A motor's end turns and soldered pins sit in an annular room of an earthed aluminium shield. Line that room so that they never face bare metal.

Datum: the stator's rear face and the axis, z rearward, y towards the connector.

- Room: hub of radius 16.6 at the mouth, outer wall of radius 25.9, both with 2° of draft; flat floor at z = 10.5.
- Winding carrier: its plastic plate covers the first 1.9 mm of depth. Above it the carrier is 50 mm across with a bore of 35.1 mm round the hub, and pin tips reach z = 9.7.
- Header: 9.65 × 3.9 mm at y = −20.4, with a latch 0.8 mm proud on the side towards the axis. It passes through the floor, where the shield has a window centred at y = −20.1, 12.65 × 5.55 mm on the room's side.

The bus voltage is 325 V and the winding may reach 155 °C. The lining is stuck in before assembly and carries no load. We build 20,000 motors a year.

Only 0.8 mm lies between the pin tips and the shield's floor, so the lining has to be thin. PPSU film of 0.3 mm leaves 0.5 mm of air over the pins and stands the winding's heat.

The room is a drafted trough, a shape that film takes by thermoforming, though not at an even thickness. The cup is 8.4 mm deep and 9 mm wide at the mouth, so its surface is 2.7 times the film that it is drawn from: 0.3 mm comes out at about 0.11 mm on average, not at the 0.3 mm that the program draws throughout. At some 15 kV/mm that still holds about 1.6 kV, but the corners come out thinner. Formed cups must be measured there and pass a voltage test before the film is ordered for production. If they fail, film of 0.5 mm still fits: even unstretched it leaves 0.3 mm of air over the pins. The cup lies on the floor and follows hub and outer wall with 0.05 mm of play, and its outside corners have a radius of 1.1 mm so that the film thins less there. Both rims start at z = 2.1, just behind the carrier's plate.

The header's window is routed afterwards, 10.5 × 5.3 mm. It passes the header with its latch, which is 4.7 mm deep in all. It is also smaller than the shield's window by 1.1 mm at each end and 0.1 mm at each long side, so the film covers the metal's edge all round.

CAD program (FreeCAD, mm):

```python
"""Rear insulating cup."""

import math
import FreeCAD as App
import Part
from FreeCAD import Vector

REAR_L = 13
STOCK = 0.4
DRAFT = 2
ROTOR_D = 32.5
AIR_GAP = 0.1
BORE = ROTOR_D + 2 * AIR_GAP
SPIGOT_D = BORE - 0.02
HUB_R = SPIGOT_D / 2 + 0.3
ROOM_R = 25.9
REAR_WALL = 2.5
WINDOW_Y = -20.1
CUP_T, CUP_PLAY, CUP_RIM, CUP_R = 0.3, 0.05, 2.1, 1.1
CUP_WINDOW_W, CUP_WINDOW_H, CUP_WINDOW_R = 10.5, 5.3, 1


def slope(angle):
    return math.tan(math.radians(angle))


REAR_ROOM = REAR_L - REAR_WALL


def room_filling(depth, inset, start):
    """A shield's room for the coil ends, this far inside the cup that lines it; z = 0 lies on the stack."""
    def sides(z):
        lean = (z + STOCK) * slope(DRAFT) + CUP_PLAY + inset
        return HUB_R + lean, ROOM_R - lean

    top, r = depth - inset, CUP_R - inset
    points = [(sides(start)[0], start), (sides(top)[0], top), (sides(top)[1], top), (sides(start)[1], start)]
    section = Part.makePolygon([Vector(x, 0, z) for x, z in points + points[:1]])
    filling = Part.Face(section).revolve(Vector(0, 0, 0), Vector(0, 0, 1), 360)
    rims = [e for e in filling.Edges if isinstance(e.Curve, Part.Circle) and abs(e.CenterOfMass.z - top) < 1e-4]
    return filling.makeFillet(r, rims)


def insulating_cup(depth):
    """A trough of film that lines the hub, floor and wall of a shield."""
    return room_filling(depth, 0, CUP_RIM).cut(room_filling(depth, CUP_T, 0))


cup = insulating_cup(REAR_ROOM)
window = Part.makeBox(CUP_WINDOW_W, CUP_WINDOW_H, CUP_R,
                      Vector(-CUP_WINDOW_W / 2, WINDOW_Y - CUP_WINDOW_H / 2, REAR_ROOM - CUP_R))
window = window.makeFillet(CUP_WINDOW_R, [e for e in window.Edges if e.BoundBox.ZLength > CUP_R / 2])

result = cup.cut(window)
Part.show(result)
```
